This cover closes the left edge of a lift's bellows, from 1,770 mm above the floor up to the top cap. Sizes run from the column's axis.

- **Column wall:** 150 mm left, with M5 threads 92 mm forward at heights 1,940, 2,275, 2,610 and 2,945.
- **Bellows:** 348 mm wide, lying 237 to 261 mm forward. Hide their edge.
- **Carriage:** 300 mm wide, travels past the bellows' edge. Its stops flare out from 150 mm left at 263 mm forward to 190 mm left at 371 mm forward.
- **Drag chain:** starts 198 mm left.
- **Hood:** from 2,960 mm up, its front is 173 mm forward and it reaches past the wall.
- **Top cap:** slips over the outside at 180 mm left, underside at 3,298 mm. Its M4 screws sit 238 mm forward, at 3,190 and 3,270 mm.

Dusty hall, no load. Our brake can't bend three metres. 100 a year.

One bent channel does the whole job: a flange on the column's wall, a step outward, a side wall past the bellows, and a lip turned in front of them. It is laser-cut from 2 mm DC01 and bent with 2 mm inner radii. At 1,522 mm it suits the brake.

The side wall's outer face is at 180 mm, where the cap slips over it, and its inner face clears the bellows by 4 mm. The lip ends 157 mm from the axis. It covers 17 mm of the bellows and leaves the carriage 7 mm, and its flared stops 5.9 mm.

The wall flange has four 5.5 mm holes. Above 2,957 mm everything behind 177 mm forward is cut away, which clears the hood by 3 mm below and 4 mm in front. Two 5.4 mm holes take clinch nuts for the cap's M4 screws, because 2 mm sheet is too thin for a good thread. The top stops 6 mm under the cap.

The model, in OpenSCAD:

```openscad
// Upper left strip.

$fn = 96;

CLEAR_5 = 5.5;
CLINCH_4 = 5.4;  // self-clinching nut: shank

TUBE = 300;
FACE = TUBE / 2;
SHEET = 2;
SHEET_R = 2;
STRIP_X = 180;
STRIP_FRONT = -265;
STRIP_STEP = -197;
STRIP_REAR = -70;
STRIP_LIP = 23;
STRIP_JOINT = 1770;
STRIP_TOP = 3292;
STRIP_SCREW_Y = -92;
STRIP_Z = [for (k = [0:7]) 600 + 335 * k];
CAP_SCREW_Z = [3190, 3270];
CAP_SCREW_Y = -238;
HOOD_Z = 2960;

eps = 0.01;

function unit(v) = v / norm(v);

// The arc that rounds a square corner p between its neighbours a and b.
function arc(a, p, b, r) =
    let (u = unit(a - p), v = unit(b - p), steps = $fn / 4)
    [for (i = [0:steps])
        let (w = 90 * i / steps)
        p + r * (1 - sin(w)) * u + r * (1 - cos(w)) * v];

// An outline through corners [x, y, radius]; radius 0 stays sharp.
module outline(corners) {
    n = len(corners);
    function xy(i) = [corners[i % n][0], corners[i % n][1]];
    polygon([for (i = [0:n - 1])
        each corners[i][2] > 0
            ? arc(xy(i + n - 1), xy(i), xy(i + 1), corners[i][2])
            : [xy(i)]]);
}

// Holes along x through a sheet whose outer face is at x = level.
module holes(y, heights, level, d) {
    for (z = heights)
        translate([level - SHEET - eps, y, z])
            rotate([0, 90, 0])
                cylinder(d = d, h = SHEET + 2 * eps);
}

// A bellows channel for the right side, between two heights.
module strip(foot, top) {
    outer_r = SHEET_R + SHEET;
    difference() {
        translate([0, 0, foot])
            linear_extrude(top - foot)
                outline([
                    [FACE + SHEET, STRIP_REAR, 0],
                    [FACE + SHEET, STRIP_STEP, SHEET_R],
                    [STRIP_X, STRIP_STEP, outer_r],
                    [STRIP_X, STRIP_FRONT, outer_r],
                    [STRIP_X - STRIP_LIP, STRIP_FRONT, 0],
                    [STRIP_X - STRIP_LIP, STRIP_FRONT + SHEET, 0],
                    [STRIP_X - SHEET, STRIP_FRONT + SHEET, SHEET_R],
                    [STRIP_X - SHEET, STRIP_STEP - SHEET, SHEET_R],
                    [FACE, STRIP_STEP - SHEET, outer_r],
                    [FACE, STRIP_REAR, 0]
                ]);
        holes(STRIP_SCREW_Y, [for (z = STRIP_Z) if (foot < z && z < top) z], FACE + SHEET, CLEAR_5);
    }
}

module upper_right_strip() {
    difference() {
        strip(STRIP_JOINT, STRIP_TOP);
        // clears the hood
        translate([0, STRIP_STEP + 20, HOOD_Z - 3])
            cube([STRIP_X, -STRIP_STEP - 20, STRIP_TOP - HOOD_Z + 3 + eps]);
        holes(CAP_SCREW_Y, CAP_SCREW_Z, STRIP_X, CLINCH_4);
    }
}

mirror([1, 0, 0])
    upper_right_strip();
```
